Inside a servo, this small link turns a potentiometer's shaft with the output gear. The gear offers a pocket 4.8 x 3.2 mm with 1 mm corner radii, 2.2 mm deep. Its mouth is flared by 0.15 mm all round, and a groove 1.6 mm wide and 0.6 mm deep runs down the middle of each long side, as room for a gate mark. The 3 mm shaft has two flats 1.6 mm apart and enters 1.9 mm into the pocket from its mouth, with the flats parallel to the pocket's long sides. The potentiometer's drag is all it has to carry, but any looseness becomes an error in the horn's position. It is fitted blind as the gear is lowered. Some 100,000 are needed a year.

Play is the enemy here, not load, so the link is tight on both neighbours. It measures 4.83 x 3.23 mm outside, 0.03 mm over the pocket, and its slot is 1.57 mm wide, 0.03 mm under the flats. Acetal suits this: it gives enough to press on without scraping, helped by the pocket's flared mouth, and it is moulded in one shot. The gate must sit in the middle of a long side, where the pocket's groove clears its mark; anywhere else on the outside the mark would spoil the fit.

The slot is 3.2 mm long, so the 3 mm shaft is gripped on its flats only and isn't forced sideways at its round edges. At mid-height about 0.8 mm of wall remains all round.

Because the shaft is found blind, the slot opens in a 0.3 mm funnel. I put one at each end, so the part can go into the gear either way up. At 2.2 mm it fills the pocket's depth.

The part in build123d (millimetres):

```python
"""Sensor coupler."""

from functools import cache
from build123d import *

LEAD_IN = 0.3
SLOT_W, SLOT_L, SLOT_R, SLOT_DEPTH = 3.2, 4.8, 1, 2.2  # takes the sensor coupler
COUPLER_SLOT_L, COUPLER_PRESS = 3.2, 0.03  # tight in the gear and on the potentiometer's flats
POT_FLATS = 1.6


def level(z):
    return Plane.XY.offset(z)


def rounded_slot(z, length, width, radius, flare=0):
    """A rounded rectangle at a height, opened by flare all round."""
    with BuildSketch(level(z)) as outline:
        RectangleRounded(length + 2 * flare, width + 2 * flare, radius + flare)
    return outline.sketch


@cache
def make_coupler():
    """Rigid acetal key between the gear's pocket and the potentiometer's flats; its slot has a funnel at each end, so it fits either way up."""
    slot = (COUPLER_SLOT_L, POT_FLATS - COUPLER_PRESS, 0.2)
    with BuildPart() as coupler:
        extrude(rounded_slot(0, SLOT_L + COUPLER_PRESS, SLOT_W + COUPLER_PRESS, SLOT_R), SLOT_DEPTH)
        extrude(rounded_slot(0, *slot), SLOT_DEPTH, mode=Mode.SUBTRACT)
        chamfer([edge for end in coupler.faces().filter_by(Axis.Z) for edge in end.inner_wires()[0].edges()], LEAD_IN)
    return coupler.part


result = make_coupler()
```
